This is the foundation of a 17 kg bench soldering machine.

Datum: top face, x right, y back. 
- Cabinet, welded sheet, true to about 1 mm: M4 nuts in its feet at x 18 and 188, y −16 and 164; 5 mm dowels at (18, 4) and (18, 144).
- Cabinet's outrigger leg: M4 nuts at x −188, y 76 and 172.
- Slide post: M6 threads at (−6, −27) and (−6, −3); 5 mm dowels at (−6, −19.5) and (−6, −10.5).
- Work fixture: two M4 screws 30 apart in y, at x −61, movable in y from −144 to −96; a second place at x −22.
- More M4 screws from above: station strap (35, 122), (173, 122); station stops (62, 105.4), (146, 105.4); cup stand (−150, −37), (−119, −37); earth (102, −34).
- The sheet metal covers x −199 to 199 and reaches back to y 192. The tip lands at (−85, −136.5) with 10 N.
- Four rubber feet with M5 screws. At most 6 kg. 300 a year.

The plate has to be flat, hold threads and dowels, and stay under 6 kg. At 400 x 393 x 12 it weighs about 5.0 kg in aluminium 6061; steel of that size would be 14.6 kg. It is laser-cut, its top edge is rounded to 2 mm, and the holes are drilled and tapped in a jig.

The 12 mm lets a 16 mm dowel sit half its length in a blind 9 mm hole, with a closed underside. The post is located by its dowels and pulled down by M6 screws from below through 6.6 mm holes. The cabinet's M4 screws get 7 mm holes, which leave 1.5 mm each way for the welded sheet.

For the fixture there is a row of nine M4 threads at 6 mm pitch, so it moves in y in small steps, and a second row of three at x −22. The front reaches y −200, 63.5 mm ahead of the tip. Both front corners are clipped by 38 mm. White powder coat finishes it, with the threads and dowel holes plugged and a 10 mm circle round the earth screw masked, because the earth lug needs bare metal.

The part in FreeCAD (millimetres):

```python
"""Base plate. Here z = 0 is its underside; the top face, the brief's datum, is at z = 12."""

from math import radians, tan

import FreeCAD as App
import Part
from FreeCAD import Vector

Y = Vector(0, 1, 0)
Z = Vector(0, 0, 1)
BOTH = (-1, 1)
CLEAR = {3: 3.4, 4: 4.5, 5: 5.5, 6: 6.6}  # ISO 273 medium
LEAD_IN = 0.3  # chamfer of the reamed bores

BASE_W, BASE_FRONT, BASE_BACK, BASE_T, BASE_CLIP, BASE_EDGE = 400, -200, 193, 12, 38, 2
FEET = [(i * 170, y) for i in BOTH for y in (-166, 160)]
DOWEL_D, DOWEL_L = 5, 16  # half their length stands out of the base and locates cabinet and post
FLANGE_HOLE = 11  # screws from the outside of a flange's wall
CABINET = Vector(7, -41, 0)
CAB_W = 192
CAB_D = 233
SLOPE_RUN = 97
CAB_FEET_Y = (25, 205)
CAB_FEET_HOLE = 7
CAB_DOWELS_Y = (45, 185)
WING = Vector(-199, CABINET.y + SLOPE_RUN, 0)
WING_D = CAB_D - SLOPE_RUN
LEG_FEET_Y = (20, WING_D - 20)  # screws from below
STATION = Vector(104, -33, 0)
STATION_D = 169
BASE_EARTH = (102, -34)
STATION_FEET_X, STATION_FEET_Y, STATION_FOOT_D = 42, (22, STATION_D - 20), 14
STATION_STOP_Y = STATION_FEET_Y[1] - STATION_FOOT_D / 2 - 3.6  # two screw heads before the rear feet, which the strap keeps down, take a pull on the plug
STRAP_Y = 155
STRAP_SCREWS = 138
SLIDE = Vector(-35, -15, 0)
POST = Vector(-6, SLIDE.y, 0)
POST_SCREWS = 24
POST_DOWELS = 9
FIXTURE = Vector(-91, -136, 0)
FIXTURE_SCREW_X = 30
FIXTURE_SCREWS_Y = (10, 40)
FIXTURE_ROW = [(FIXTURE.x + FIXTURE_SCREW_X, FIXTURE.y + FIXTURE_SCREWS_Y[0] + 6 * k) for k in range(-3, 6)]
TILTED_ROW = [(-22, FIXTURE.y + FIXTURE_SCREWS_Y[0] + 15 * k) for k in range(3)]
SPARE_HOLES = [(39, -112), (-89, -49), (-81, -32)]
STAND = Vector(-160, -57, 0)
STAND_W = 51
STAND_SCREWS = [(10, 20), (STAND_W - 10, 20)]

CABINET_BOLTS = [CABINET + Vector(x, y, 0) for x in (FLANGE_HOLE, CAB_W - FLANGE_HOLE) for y in CAB_FEET_Y] + [WING + Vector(FLANGE_HOLE, y, 0) for y in LEG_FEET_Y]
STRAP_BOLTS = [STATION + Vector(i * STRAP_SCREWS / 2, STRAP_Y, 0) for i in BOTH]
POST_BOLTS = [POST + Y * (i * POST_SCREWS / 2) for i in BOTH]
STAND_BOLTS = [STAND + Vector(x, y, 0) for x, y in STAND_SCREWS]
STATION_STOPS = [STATION + Vector(i * STATION_FEET_X, STATION_STOP_Y, 0) for i in BOTH]
DOWELS = [CABINET + Vector(FLANGE_HOLE, y, 0) for y in CAB_DOWELS_Y] + [POST + Y * (i * POST_DOWELS / 2) for i in BOTH]


def holes(d, places, depth):
    """Cylinders down from the top face at places (x, y)."""
    return [Part.makeCylinder(d / 2, depth, Vector(at[0], at[1], BASE_T), -Z) for at in places]


def reamed(d, places, depth):
    """Blind bores with a lead-in and the drill's point below."""
    r = (round(2 * d) / 2 - 0.15) / 2
    mouth = d / 2 + LEAD_IN
    cutters = holes(d, places, depth)
    for at in places:
        cutters.append(Part.makeCone(mouth, 0, mouth, Vector(at[0], at[1], BASE_T), -Z))
        cutters.append(Part.makeCone(r, 0, r / tan(radians(59)), Vector(at[0], at[1], BASE_T - depth), -Z))
    return cutters


BASE_HOLES = (holes(5, FEET, BASE_T)
              + holes(4, FIXTURE_ROW + TILTED_ROW + SPARE_HOLES + [BASE_EARTH], BASE_T)
              + holes(4, STRAP_BOLTS + STAND_BOLTS + STATION_STOPS, BASE_T)
              + reamed(DOWEL_D - 0.02, DOWELS, DOWEL_L / 2 + 1)
              + holes(CAB_FEET_HOLE, CABINET_BOLTS, BASE_T)
              + holes(CLEAR[6], POST_BOLTS, BASE_T))

x = BASE_W / 2
corners = [(BASE_CLIP - x, BASE_FRONT), (x - BASE_CLIP, BASE_FRONT), (x, BASE_FRONT + BASE_CLIP), (x, BASE_BACK), (-x, BASE_BACK), (-x, BASE_FRONT + BASE_CLIP)]
points = [Vector(px, py, 0) for px, py in corners]
base = Part.Face(Part.makePolygon(points + points[:1])).extrude(Z * BASE_T)
base = base.makeFillet(4, [e for e in base.Edges if abs(e.CenterOfMass.z - BASE_T / 2) < 0.01])
base = base.makeFillet(BASE_EDGE, [e for e in base.Edges if e.CenterOfMass.z > BASE_T - 0.01])

result = base.cut(BASE_HOLES)
Part.show(result)
```
